The outer side of a pool cleaner's track needs a cover that keeps fingers and leaves out of the wheels and holds both wheels on their axles. The same piece should fit left and right.

Take the front axle as the origin, with depths outward from the hull. The rear axle is 331.6 mm away. Both axles end at depth 38 with an M5 thread 12 mm deep; the wheel hubs end at 37.7. The running band surrounds the cover: its inner face lies at least 68.5 mm from the front axle and 35.5 mm from the rear, out to depth 48.5, and its teeth end at 41.

Round caps, 33 mm in front and 29 mm at the rear, hide the axle ends. Each has two legs 8 mm wide, whose outer faces lie 15.4 mm (rear 13.4) from the axis. They hook under a 2.5 mm floor at depth 38.

The robot meets pool walls at 0.2 m/s with 8.5 kg, about 0.2 J. Sun, chlorine and salt. Yearly need: 60,000.

One piece for both sides means an outline symmetrical about the line through the axles, and then one mould makes all 60,000. ASA takes the sun and small knocks.

The outline is 68 mm round the front axle and 35 mm round the rear, at least half a millimetre inside the band. The skirt ends at depth 41.6, just outside the band's teeth. The face lies at 49, so it meets a pool wall before the moving band does.

Two wells reach down to the axle ends. Their 2.5 mm floors are clamped there by M5 screws and leave 0.3 mm to the hubs, which keeps the wheels on without pinching them. The wells are 34 and 30 mm across, 1 mm more than the caps, and have two slots each for the caps' legs.

Elsewhere the wall is 2 to 2.2 mm. The middle field is sunk 3 mm below the border, and this step stiffens a long, flat piece.

The part in build123d (millimetres):

```python
"""Side cover."""

from math import atan2, cos, degrees, hypot, radians, sin, tan
from build123d import *

WALL = 2.5
DRAFT = 1.0


def polar(radius, angle, centre=(0, 0)):
    return (centre[0] + radius * cos(radians(angle)), centre[1] + radius * sin(radians(angle)))


def bearing(a, b):
    return degrees(atan2(b[1] - a[1], b[0] - a[0]))


FRONT_AXLE = (165, 75)
REAR_AXLE = (-165, 42)
AXLE_SPAN = hypot(FRONT_AXLE[0] - REAR_AXLE[0], FRONT_AXLE[1] - REAR_AXLE[1])
AXLE_LINE = bearing(REAR_AXLE, FRONT_AXLE)
STEP_DOWN = FRONT_AXLE[1] - REAR_AXLE[1]  # every radius is so much less at the idler
TEETH_END = 41
AXLE_SPAN_ACROSS = (5.7, 38)
COVER_R, COVER_FACE, COVER_FIELD = 68, 49, 46
COVER_BORDER = (10, 15)
CAP_D = {"front": 33, "rear": 29}
CAP_FLAT = 1.1  # cut off the cap above each barb


def outline(corners, inset=0.0):
    """A closed wire through corners (u, v) or (u, v, radius), moved inward by inset."""
    points = [Vector(c[0], c[1]) for c in corners]
    sense = 1 if sum(a.cross(b).Z for a, b in zip(points, points[1:] + points[:1])) > 0 else -1
    bends = []
    for k, corner in enumerate(corners):
        come, go = (points[k] - points[k - 1]).normalized(), (points[(k + 1) % len(points)] - points[k]).normalized()
        turn = atan2(come.cross(go).Z, come.dot(go))
        inward = Vector(-(come + go).Y, (come + go).X).normalized() * sense
        tip = points[k] + inward * (inset / cos(turn / 2))
        convex = 1 if turn * sense > 0 else -1
        if len(corner) > 2:
            radius = max(corner[2] - convex * inset, 0.3)
            leg = radius * abs(tan(turn / 2))
            bends.append((tip - come * leg, tip + inward * (convex * radius * (1 / cos(turn / 2) - 1)), tip + go * leg))
        else:
            bends.append((tip,))
    edges = []
    for bend, following in zip(bends, bends[1:] + bends[:1]):
        if len(bend) > 1:
            edges.append(Edge.make_three_point_arc(*bend))
        if (following[0] - bend[-1]).length > 1e-6:
            edges.append(Edge.make_line(bend[-1], following[0]))
    return Wire(edges)


def oblong(length, width, radius=0, at=(0, 0)):
    """Corners of a rectangle; a radius of half its width makes it a slot."""
    return [(at[0] + u * length / 2, at[1] + v * width / 2, *([radius] if radius else [])) for u, v in ((-1, -1), (1, -1), (1, 1), (-1, 1))]


def between(x0, x1, y0, y1, radius=0):
    return oblong(abs(x1 - x0), abs(y1 - y0), radius, ((x0 + x1) / 2, (y0 + y1) / 2))


def tapered(first, second, start, end, plane=Plane.XY):
    return Solid.make_loft([first.moved(plane.offset(start).location), second.moved(plane.offset(end).location)], ruled=True)


def prism(corners, start, end, draft=0.0, inset=0.0, plane=Plane.XY):
    """An outline drawn out from start to end along the plane's normal, narrowing by its draft."""
    if draft:
        return tapered(outline(corners, inset), outline(corners, inset + abs(end - start) * tan(radians(draft))), start, end, plane)
    return Solid.extrude(Face(outline(corners, inset)).moved(plane.offset(start).location), plane.z_dir * (end - start))


def rod(diameter, start, end, at=(0, 0), draft=0.0, plane=Plane.XY):
    """A round boss or hole from start to end along the plane's normal, narrowing by its draft."""
    base = Plane(plane.from_local_coords((*at, start)), x_dir=plane.x_dir, z_dir=plane.z_dir * (1 if end > start else -1))
    if draft:
        return Solid.make_cone(diameter / 2, diameter / 2 - abs(end - start) * tan(radians(draft)), abs(end - start), base)
    return Solid.make_cylinder(diameter / 2, abs(end - start), base)


def ring_of(shape, count):
    return [shape.rotate(Axis.Z, 360 * k / count) for k in range(count)]


def creases(form, where=None, inward=False):
    """The edges at which a form's faces meet at an angle: those that stand out, or those that lie in."""
    beside, found = {}, []
    for face in form.faces():
        for edge in face.edges():
            beside.setdefault(edge, []).append(face)
    for edge, faces in beside.items():
        if where is None or where(edge):
            middle = edge.center()
            first, second = faces[0].normal_at(middle), faces[-1].normal_at(middle)
            if first.get_angle(second) > 30 and form.solid().is_inside(middle + (first - second).normalized() * 0.1) == inward:
                found.append(edge)
    return found


def teardrop(radius, inset=0.0):
    """The outline round both axles, with that radius at the drive wheel: origin there, the idler along -x."""
    big, small, lean = radius - inset, radius - inset - STEP_DOWN, 90 + AXLE_LINE
    rear = (-AXLE_SPAN, 0)
    return Wire([
        Edge.make_three_point_arc(polar(big, -lean), (big, 0), polar(big, lean)),
        Edge.make_line(polar(big, lean), polar(small, lean, rear)),
        Edge.make_three_point_arc(polar(small, lean, rear), polar(small, 180, rear), polar(small, -lean, rear)),
        Edge.make_line(polar(small, -lean, rear), polar(big, -lean)),
    ])


def teardrop_solid(first, second, start, end):
    if first == second:
        return Solid.extrude(Face(teardrop(first)).moved(Location((0, 0, start))), (0, 0, end - start))
    return tapered(teardrop(first), teardrop(second), start, end)


CAP_PLACES = {"front": (0, 0), "rear": (-AXLE_SPAN, 0)}
WELL_FLOOR = AXLE_SPAN_ACROSS[1] + WALL


def cover_form(inset):
    edge = COVER_R - inset
    form = teardrop_solid(edge, edge - 0.15, TEETH_END + 0.6 - inset, COVER_FACE - inset)
    if not inset:
        form = form.fillet(1.5, form.faces().sort_by(Axis.Z)[-1].edges())
    shift = inset * 0.28
    field = teardrop_solid(COVER_R - COVER_BORDER[1] + shift, COVER_R - COVER_BORDER[0] + shift + 1, COVER_FIELD - inset, COVER_FACE + 0.6 - inset)
    return form - field


def cap_wells(wall=0.0):
    return [rod(CAP_D[end] + 1 + 2 * wall, WELL_FLOOR - wall * 1.25, COVER_FIELD + 1 - wall, at, -DRAFT) for end, at in CAP_PLACES.items()]


with BuildPart() as cover:
    add(cover_form(0) - cover_form(2.2))
    add(cap_wells(2))
    add(cap_wells(), mode=Mode.SUBTRACT)
    fillet(creases(cover.part, inward=True), 0.8)
    for end, at in CAP_PLACES.items():
        reach = CAP_D[end] / 2 - CAP_FLAT
        slots = ring_of(prism(between(reach - 3, reach + 0.15, -4.4, 4.4), WELL_FLOOR - 4, WELL_FLOOR + 1.5).rotate(Axis.Z, 90), 2)
        add([rod(5.3, WELL_FLOOR - 4, WELL_FLOOR + 1, at), *(slot.moved(Location((*at, 0))) for slot in slots)], mode=Mode.SUBTRACT)

result = cover.part
```
